This part joins a driven twin wheel to the hollow rear leg of a cart and holds its gear train in line. From the axle's centre a shaft rises 75 mm, leaning 15 degrees to the cart's rear, to a gear apex; there the motor's axis leaves up and forward at 60 degrees to it. The axle runs in two 15 x 32 x 9 bearings, 9 to 18 mm off the middle. The shaft runs in two bearings of 13 mm outside diameter, at 17 and 59 mm, the upper with a 15 mm flange. An M3 set screw from behind, 42 mm up, stands in a groove of the spacer between them and keeps the shaft down. The 28 mm gearmotor has a 16 mm pilot and M3 threads on a 22 mm circle. Between the wheels 24 mm is free, or 46 mm within 19.5 mm of the axle's centre, but only 40 mm within 14 mm of it, where the wheels' hubs stand out; inside the leg 35 mm. The leg offers two M4 screws, 36 and 58 mm up the motor's axis and 20 mm below it, which draw this part against seats 4 mm inboard of the wheels' middle. Each 90 mm wheel pair bears up to 260 N, when someone leans on one end of the handle, and brakes or pulls with 55 N. 1,600 a year.

Gears of this size mesh properly only if every bore keeps its place, so all of them are cut in one block of 6061-T6. A casting would need the same boring, and 1,600 a year don't repay a die.

The barrel is 38 mm across and 43 mm wide, which leaves 3 mm round the axle bearings; grooves take their circlips. The neck is 18 mm thick to pass between the wheels, with 2.5 mm beside the shaft's bore. Above the tyres the head widens to 28 mm, as wide as the motor. A seat at 62.9 mm carries the upper bearing's flange and so sets the shaft's height.

An arm 8 by 8 mm runs under the motor to the two bolts. At the first hole, weight and braking add up to 260 x 20 + 55 x 129 = 12.3 N m. Over 75 mm³ that is about 165 MPa, roughly 60 percent of the alloy's yield.

The part in build123d (millimetres):

```python
"""Drive fork. The origin is the axle's centre; x runs along the axle and z up the shaft, which on the cart leans 15 degrees back, toward +y."""

import functools
import math
from build123d import *

B6002 = (15, 32, 9, 20.4)
B686 = (6, 13, 5, 8.2)
STEM_L = 75
ANKLE = 60
BARREL_D, BARREL_HALF, NECK_W, NECK_T, HEAD_HALF, ARM_HALF = 38, 21.5, 20, 18, 14, 4
AXLE_BEARING_AT, CIRCLIP, CIRCLIP_T = 9, (33.7, 1.3), 1.2  # groove for DIN 472 size 32
SHIM = (22, 32, 0.3)  # DIN 988; picked from 0.1 to 0.5 for each side, to set the backlash and leave the axle 0.05 of end float at most
STEM_BEARINGS_AT, GEAR_ROOM_D, SET_SCREW_AT = (17, 59), 16, 42
STEM_FLANGE, FLANGE_EDGE = (15, 1.1), 0.2  # the upper bearing is an F686, whose flange sets the height of both meshes
MOTOR_FACE = 19
HEAD_BACK = -14
HEAD_TOP = 13
MOTOR_PCD = 22
ARM_SIDES, ARM_END, ARM_HOLES, FORK_FILLET = (-16, -24), 63, (36, 58), 3.3
LEAD_IN = 0.4  # chamfer at the mouth of a seat
BOND = 0.03  # play of a seat that takes retaining compound
SIDES = (1, -1)
SUB = Mode.SUBTRACT


def tan(degrees):
    return math.tan(math.radians(degrees))


def rounded(corners):
    """The arcs and lines of a closed outline."""
    ends = []
    for (a, _), (p, r), (b, _) in zip(corners[-1:] + corners, corners, corners[1:] + corners[:1]):
        p = Vector(p)
        u, v = (Vector(a) - p).normalized(), (Vector(b) - p).normalized()
        half = math.radians(u.get_angle(v)) / 2
        ends.append((p + u * (r / math.tan(half)), p + (u + v).normalized() * (r / math.sin(half) - r), p + v * (r / math.tan(half))) if r else (p,))
    edges = []
    for arc, following in zip(ends, ends[1:] + ends[:1]):
        edges += [Edge.make_three_point_arc(*arc)] if len(arc) > 1 else []
        edges.append(Edge.make_line(arc[-1], following[0]))
    return edges


def wire(corners, plane=Plane.XY):
    return Wire(rounded(corners)).moved(plane.location)


def face(corners, plane=Plane.XY):
    return Face(wire(corners, plane))


def rod(d, a, b, draft=0):
    """A cylinder from a to b; with draft it narrows on the way."""
    way = Vector(b) - Vector(a)
    if not draft:
        return Solid.make_cylinder(d / 2, way.length, Plane(a, z_dir=way))
    return Solid.make_cone(d / 2, d / 2 - way.length * tan(draft), way.length, Plane(a, z_dir=way))


def lead_in(d, at, way):
    return Solid.make_cone(d / 2 + LEAD_IN, d / 2, LEAD_IN, Plane(at, z_dir=way))


def point(place, *p):
    return (place * Pos(*p)).position


LEG = Pos(0, 0, STEM_L) * Rot(ANKLE, 0, 0)  # at the apex of the mitre gears, z up the leg
GROOVE_AT = AXLE_BEARING_AT + B6002[2] + SHIM[2] + CIRCLIP_T - CIRCLIP[1]  # the shim keeps the circlip against the groove's outer flank
STEM_JOURNAL = (STEM_BEARINGS_AT[0], STEM_BEARINGS_AT[1] + B686[2])
STEM_BORE, FLANGE_SEAT = B686[1] + BOND, STEM_JOURNAL[1] - STEM_FLANGE[1]
HEAD_BOTTOM = STEM_L - 12


def on_leg(s, n):
    """(y, z) in the fork of a point s up the leg and n above the motor's axis."""
    p = point(LEG, 0, n, s)
    return p.Y, p.Z


def fork_outlines():
    """Side outlines of the head, of the head on its neck, and of both with the arm that is bolted to the frame."""
    nape = NECK_W / 2 / math.cos(math.radians(ANKLE)) + HEAD_BACK * tan(ANKLE)
    top = [(on_leg(HEAD_BACK, nape), 0), (on_leg(HEAD_BACK, 4), 2), (on_leg(-4, HEAD_TOP), 2), (on_leg(MOTOR_FACE, HEAD_TOP), 0)]
    chin = [(on_leg(MOTOR_FACE, ARM_SIDES[0] + FORK_FILLET), 0), (on_leg(10, ARM_SIDES[0] + FORK_FILLET), 0)]
    arm = [(on_leg(MOTOR_FACE, ARM_SIDES[0]), FORK_FILLET), (on_leg(ARM_END, ARM_SIDES[0]), 3), (on_leg(ARM_END, ARM_SIDES[1]), 3), (on_leg(14, ARM_SIDES[1]), 6)]
    neck = [((-NECK_W / 2, HEAD_BOTTOM), FORK_FILLET), ((-NECK_W / 2, 0), 0), ((NECK_W / 2, 0), 0)]
    return top + chin + [((k * NECK_W / 2, HEAD_BOTTOM), 0) for k in (-1, 1)], top + chin + neck, top + arm + neck


def fork_level(corners):
    """That outline joined to the barrel, with the radius that the cutter leaves between them."""
    with BuildSketch() as level:
        add(face(corners))
        Circle(BARREL_D / 2)
        fillet([v for v in level.vertices() if abs(abs(v.X) - NECK_W / 2) < 0.01 and v.Y < BARREL_D], FORK_FILLET)
    return level.face()


@functools.cache
def make_drive_fork():
    head, neck, arm = fork_outlines()
    with BuildPart() as fork:
        extrude(Plane.YZ * fork_level(arm), ARM_HALF, both=True)
        extrude(Plane.YZ * fork_level(neck), NECK_T / 2, both=True)
        extrude(face(head, Plane.YZ), HEAD_HALF, both=True)
        Cylinder(BARREL_D / 2, 2 * BARREL_HALF, rotation=(0, 90, 0))
        Cylinder(B6002[1] / 2, 2 * BARREL_HALF, rotation=(0, 90, 0), mode=SUB)
        add([rod(CIRCLIP[0], (k * GROOVE_AT, 0, 0), (k * (GROOVE_AT + CIRCLIP[1]), 0, 0)) for k in SIDES], mode=SUB)
        add(rod(STEM_BORE, (0, 0, 0), (0, 0, STEM_L)), mode=SUB)
        add(rod(GEAR_ROOM_D, (0, 0, FLANGE_SEAT), (0, 0, STEM_L + 30)), mode=SUB)
        add(rod(GEAR_ROOM_D, point(LEG, 0, 0, 1), point(LEG, 0, 0, MOTOR_FACE)), mode=SUB)
        add(rod(STEM_BORE + 2 * FLANGE_EDGE, (0, 0, FLANGE_SEAT), (0, 0, FLANGE_SEAT - FLANGE_EDGE), 45), mode=SUB)
        add([lead_in(B6002[1], (k * BARREL_HALF, 0, 0), (-k, 0, 0)) for k in SIDES], mode=SUB)
        add([rod(3.5, point(LEG, k * MOTOR_PCD / 2, 0, HEAD_BACK), point(LEG, k * MOTOR_PCD / 2, 0, MOTOR_FACE)) for k in SIDES], mode=SUB)
        add([rod(4, point(LEG, -ARM_HALF, sum(ARM_SIDES) / 2, s), point(LEG, ARM_HALF, sum(ARM_SIDES) / 2, s)) for s in ARM_HOLES], mode=SUB)
        add(rod(3, (0, 0, SET_SCREW_AT), (0, NECK_W / 2, SET_SCREW_AT)), mode=SUB)
    return fork.part


result = make_drive_fork()
```
